A cooking grate travels up and down between two upright guides, and one slider at each end keeps it from swinging and tipping. Heights are from the grill's base.

The guide is a 40 x 20 mm tube with its 40 mm face toward the grate. Cold and centred, the grate's end face is 8 mm from it. In the fire the grate grows 6.5 mm in length, and its welding adds about 3 mm of tolerance.

The lower stop is a 13 mm round spacer at 182 mm, on the guide's inner face. The upper one is a 13 mm screw head at 810 mm, on its side. The grate should travel at least 380 mm.

Grate and food weigh 11 and 25 kg, and all the food may lie 200 mm off the guides' plane. It must not jam, even sooty and dry. 600 a year.

Jamming decides the length. At 205 mm, food on the edge presses the two sliders on the guides with 245 N x 200 / 205 = 239 N at top and bottom. Against 353 N of weight, they jam only above a friction of 353 / (2 x 239) = 0.74.

The slider is a channel round three sides of the guide, folded from 3 mm stainless. At the sides it has 1.5 mm of play. Toward the guide's face it has 5 mm, so the pair allows 10 mm for 9.5 mm of growth and tolerance. Its flanges lap the guide by 12 mm, and still by 7 mm when the grate is pushed fully to the other end.

A fork in the lower end, 18 mm wide and 20 mm deep, lands on the spacer; the upper end meets the screw. That leaves 615 - 185 = 430 mm of travel.

It is laser-cut, folded and tumbled, which takes off the burrs that would scrape the guide, then welded and passivated.

CAD program (CadQuery, mm):

```python
"""Slider. A channel that runs on the guide; the fork in its lower end, at +y, lands on the stop."""

import cadquery as cq

PLATE = 3
CORNER_R = 3
GUIDE_W = 40
SLIDER_PLAY, HEAT_PLAY = 1.5, 5  # on each side; at each end, as the carrier grows by up to 7 mm over the fire
SLIDER_LAP, SLIDER_UP, SLIDER_DOWN = 12, 125, 80  # long enough not to cock under food on one edge
FORK_W, FORK_DEPTH = 18, 20
SLIDER_FLANGE, SLIDER_L = PLATE + HEAT_PLAY + SLIDER_LAP, SLIDER_UP + SLIDER_DOWN


def bend_radius(t):
    return t if t < 3 else t + 1


def channel(width, flange, t, length):
    """A U, from its outside sizes. Along y, centred; the corners of the flanges are rounded."""
    inside = (
        cq.Workplane("XY", origin=(0, 0, t))
        .box(width - 2 * t, length, flange, centered=(True, True, False))
        .edges("|Y").edges("<Z").fillet(bend_radius(t))
    )
    return (
        cq.Workplane("XY")
        .box(width, length, flange, centered=(True, True, False))
        .edges("|Y").edges("<Z").fillet(bend_radius(t) + t)
        .cut(inside)
        .edges("|X").edges(">Z").fillet(CORNER_R)
    )


fork = (
    cq.Workplane("XY", origin=(0, SLIDER_L / 2, 0))
    .slot2D(2 * FORK_DEPTH, FORK_W, 90)
    .extrude(PLATE)
)

result = channel(GUIDE_W + 2 * (SLIDER_PLAY + PLATE), SLIDER_FLANGE, PLATE, SLIDER_L).cut(fork)
```
